A 400 W servo motor turns the robot's first axis through a toothed belt. Design the piece that carries it and lets the fitter tension the belt.

Datum is the motor's axis; x points along the belt. The motor stands with its shaft down. It has a 60 mm square flange 7 mm thick, a 50 mm pilot 2.5 mm long, and four holes for M5 x 12 screws on a 70 mm circle. Four cast posts with M5 threads stand below, at x = −5 and 10, y = ±45; their screws have 10 mm washers. The motor must move 1.5 mm each way along x.

A casting wall stands at x = −26, with a window to y = ±52. Ahead, keep behind x = 35. The belt pulls with up to 200 N. Yearly need: 300.

The motor has to slide in one direction and stay square to the belt, and a flat plate with four slots does both. It is laser cut from 5 mm S235, tapped and zinc plated.

Thickness comes from the motor's screws. An M5 x 12 passes 7 mm of flange, which leaves 5 mm of thread: one diameter, the plate's full depth. A 50.3 mm hole centres the pilot.

The slots are 5.5 mm wide and allow 3 mm of travel in all. Ears reach y = ±52.5 to carry the washers, which end at ±50. Behind them the outline tapers to 62 mm wide, because square corners would strike the wall beside the window. At full travel the front edge is at 31.5, clear of the limit.

Four M5 screws, taken at 4 kN each, hold 4 × 4,000 × 0.15 = 2,400 N by friction, far above the belt's pull.

CAD program (FreeCAD, mm):

```python
"""J1 motor plate."""

import math
import FreeCAD as App
import Part
from FreeCAD import Vector

CLEAR = 5.5  # M5


def polar(r, angle):
    return r * math.cos(math.radians(angle)), r * math.sin(math.radians(angle))


def ring(d, count, start=0):
    """The places on a bolt circle."""
    return [polar(d / 2, start + 360 * k / count) for k in range(count)]


def grid(xs, ys):
    return [(x, y) for x in xs for y in ys]


def slot(x, y, d, travel, height):
    """A slot along x, centred on (x, y)."""
    r, dx = d / 2, travel / 2
    a, b = Vector(x - dx, y - r, 0), Vector(x + dx, y - r, 0)
    c, e = Vector(x + dx, y + r, 0), Vector(x - dx, y + r, 0)
    wire = Part.Wire([
        Part.LineSegment(a, b).toShape(),
        Part.Arc(b, Vector(x + dx + r, y, 0), c).toShape(),
        Part.LineSegment(c, e).toShape(),
        Part.Arc(e, Vector(x - dx - r, y, 0), a).toShape(),
    ])
    return Part.Face(wire).extrude(Vector(0, 0, height))


# Sizes of an AC servo motor
MOTOR_PILOT = 50
MOTOR_CIRCLE = 70
MOTOR_SCREW = 5

MAIN_PLATE = 5
J1_PLATE_SLOTS = grid((-5, 10), (-45, 45))
SLOT_TRAVEL = 3

# Carries a motor by its pilot and four screws, and slides in its slots to tension the belt
path = [(-30, -31), (-14, -52.5), (19, -52.5), (30, -31), (30, 31), (19, 52.5), (-14, 52.5), (-30, 31)]
points = [Vector(x, y, 0) for x, y in path]
plate = Part.Face(Part.makePolygon(points + points[:1])).extrude(Vector(0, 0, MAIN_PLATE))

# Round the corners: 6 at the ends, 4 at the sides
upright = [e for e in plate.Edges if e.BoundBox.ZLength > MAIN_PLATE / 2]
plate = plate.makeFillet(6, [e for e in upright if abs(e.CenterOfMass.y) > 50])
upright = [e for e in plate.Edges if e.BoundBox.ZLength > MAIN_PLATE / 2]
plate = plate.makeFillet(4, [e for e in upright if abs(abs(e.CenterOfMass.y) - 31) < 0.01])

cutters = [slot(x, y, CLEAR, SLOT_TRAVEL, MAIN_PLATE) for x, y in J1_PLATE_SLOTS]
cutters.append(Part.makeCylinder((MOTOR_PILOT + 0.3) / 2, MAIN_PLATE + 2, Vector(0, 0, -1)))
for x, y in ring(MOTOR_CIRCLE, 4, 45):
    cutters.append(Part.makeCylinder(MOTOR_SCREW / 2, MAIN_PLATE + 2, Vector(x, y, -1)))

result = plate.cut(cutters)
Part.show(result)
```
